Two 4 mm cables leave a robot's wrist through a hollow steel shaft and swing round inside it by ±110° as the wrist pitches, sweeping a circle of Ø15.5, so the steel bore must be lined. The bore is Ø20 and 16 mm long; at its outer end it opens into a Ø32 counterbore 10.5 mm deep, and its inner end, whose edge is broken 0.3 mm, is free but can't be reached once assembled. The liner goes in and comes out from the outer end, and 300 are used a year.

Cables rub on it for life, so it is acetal, turned from rod. The bore is Ø17, which clears the swept circle and leaves a wall of about 1.5 mm.

With no access to the inner end it has to snap in. Behind a Ø27 rim, which rests in the counterbore, the body is Ø19.92, and it ends in a barb of Ø20.7 just past the shaft's inner edge, with 0.5 mm of end play before its slope meets that broken edge. The barb slopes on both sides, so a firm pull also takes the bush out.

Four slits, 3 mm wide and 14.5 mm long, make fingers that each bend inward by 0.35 mm. The barb sits 12.5 mm from their root. Each finger is curved, so its inner edges lie 1.7 mm from the neutral axis of its section; that strains them by 3 × 1.7 × 0.35 / 12.5² = 1.1 %, still little for acetal.

The mouth has a 1.5 mm chamfer where the cables turn outward.

The model, in build123d:

```python
"""Small bush."""

import functools
import math
from types import SimpleNamespace as Sizes
from build123d import *

FIT = 0.04  # play of the body in the shaft's bore, on each side
SMALL_PIVOT = Sizes(flange_d=54, flange_t=3, pcd=46, m=3, thread=6.5, pilot=38, drop=12, seal=30, journal=25, outer=37, shoulder=33.5, bore=20, bush=17, slits=4, sunk=1)
SEAL_W = 4
PIVOT_BEARING_W = 7
FLOAT = 0.5
PIVOT_DEPTH = SEAL_W + FLOAT + PIVOT_BEARING_W
BARB, BARB_L, SLIT_W, SLIT_L = 0.35, 2.5, 3, 14.5  # of the bushes


def level(z, at=(0, 0), out=1):
    return Plane((*at, z), x_dir=(1, 0, 0), z_dir=(0, 0, out)).location


def outline(circles, inset=0.0):
    """The face that a string wraps anticlockwise round the circles (u, v, radius); a negative radius is a hollow."""
    rounds = [(Vector(u, v), r - inset) for u, v, r in circles]
    if len(rounds) == 1:
        return Face(Wire.make_circle(rounds[0][1], Plane(rounds[0][0])))
    runs, edges = [], []
    for (a, ra), (b, rb) in zip(rounds, rounds[1:] + rounds[:1]):
        turn = math.atan2((b - a).Y, (b - a).X) - math.acos(max(-1, min(1, round((ra - rb) / (b - a).length, 9))))
        normal = Vector(math.cos(turn), math.sin(turn))
        runs.append((turn, a + normal * ra, b + normal * rb))
    for (centre, r), (t0, _, first), (t1, last, onward) in zip(rounds, runs[-1:] + runs[:-1], runs):
        mid = t0 + ((t1 - t0) % math.tau if r > 0 else -((t0 - t1) % math.tau)) / 2
        edges.append(Edge.make_three_point_arc(first, centre + Vector(math.cos(mid), math.sin(mid)) * r, last))
        if (onward - last).length > 0.01:
            edges.append(Edge.make_line(last, onward))
    return Face(Wire(edges))


def prism(circles, place, length):
    return Solid.extrude(place * outline(circles), Plane(place).z_dir * length)


def spun(profile, place=Location()):
    """The solid of the closed profile (radius, z) about the place's z axis."""
    return place * Solid.revolve(Face(Wire.make_polygon([(r, 0, z) for r, z in profile])), 360, Axis.Z)


FEATURES = []  # what the last piece built asks of lathe and mill, in order


def feature(kind, name, **sizes):
    FEATURES.append(Sizes(kind=kind, name=name, **sizes))


def cut(tool, places):
    add([place * tool for place in places], mode=Mode.SUBTRACT)


def turned(profile):
    """Revolves the profile (diameter, z) about z. It runs up the outside and down the inside; outer corners are broken 0.3, or by a third number."""
    points = []
    for a, b, c in zip(profile[-1:] + profile[:-1], profile, profile[1:] + profile[:1]):
        before, here, after = (Vector(p[0] / 2, p[1]) for p in (a, b, c))
        into, onward, edge = (here - before).normalized(), (after - here).normalized(), b[2] if len(b) > 2 else 0.3
        points += [here - into * edge, here + onward * edge] if b[0] and edge and into.cross(onward).Z > 0.9 else [here]
    points = [(p.X, p.Y) for p in points]
    feature("turn", "profile", points=points)
    with BuildSketch(Plane.XZ) as section:
        Polygon(*points, align=None)
    revolve(section.sketch, axis=Axis.Z)


def recessed(d, outside, z0, z1):
    """A stretch of a turned piece that is grooved down from `outside` to d; its wall at z0 slopes at 45 degrees."""
    feature("recess", "recess", d=d, outside=outside, ends=(z0, z1))
    rise = (outside - d) / 2 + 0.1
    cut(spun([(d / 2, z0), (d / 2 + rise, z0 - rise), (d / 2 + rise, z1), (d / 2, z1)]), [Location()])


def slotted(name, places, start, stop, width, depth, over=0.0):
    """The path of one cutter from start to stop: straight, or once round the place's centre if they are the same."""
    feature("slot", name, places=places, start=start, stop=stop, width=width, depth=depth, over=over)
    if start == stop:
        inner, outer = (math.hypot(*start) + way * width / 2 for way in (-1, 1))
        tool = spun([(inner, -depth), (outer, -depth), (outer, over), (inner, over)])
    else:
        tool = prism([(*start, width / 2), (*stop, width / 2)], Pos(0, 0, -depth), depth + over)
    cut(tool, places)


def pivot_bush(pivot):
    """Snaps through the hollow shaft on slit fingers, whose barbs slope both ways, so that it also pulls out. z points out of the shaft, whose outer end lies on z = 3"""
    catch, seat, barb = -pivot.drop - PIVOT_DEPTH - 0.2, 4.5 - pivot.drop, pivot.bore + 2 * BARB
    tip = catch - BARB_L
    with BuildPart() as bush:
        turned([(pivot.bush, tip), (pivot.bore - 1, tip, 0), (barb, catch - 0.7), (barb, seat), (pivot.bore + 7, seat), (pivot.bore + 7, seat + 2.5), (pivot.bush, seat + 2.5, 1.5)])
        recessed(pivot.bore - 2 * FIT, barb, catch, seat)
        slotted("slits", [level(tip, out=-1) * Rot(0, 0, 360 * k / pivot.slits) for k in range(pivot.slits)], (barb / 2 + SLIT_W, 0), (pivot.bush / 2 - SLIT_W, 0), SLIT_W, SLIT_L)
    return bush.part


@functools.cache
def make_small_bush():
    return pivot_bush(SMALL_PIVOT)


result = make_small_bush()
```
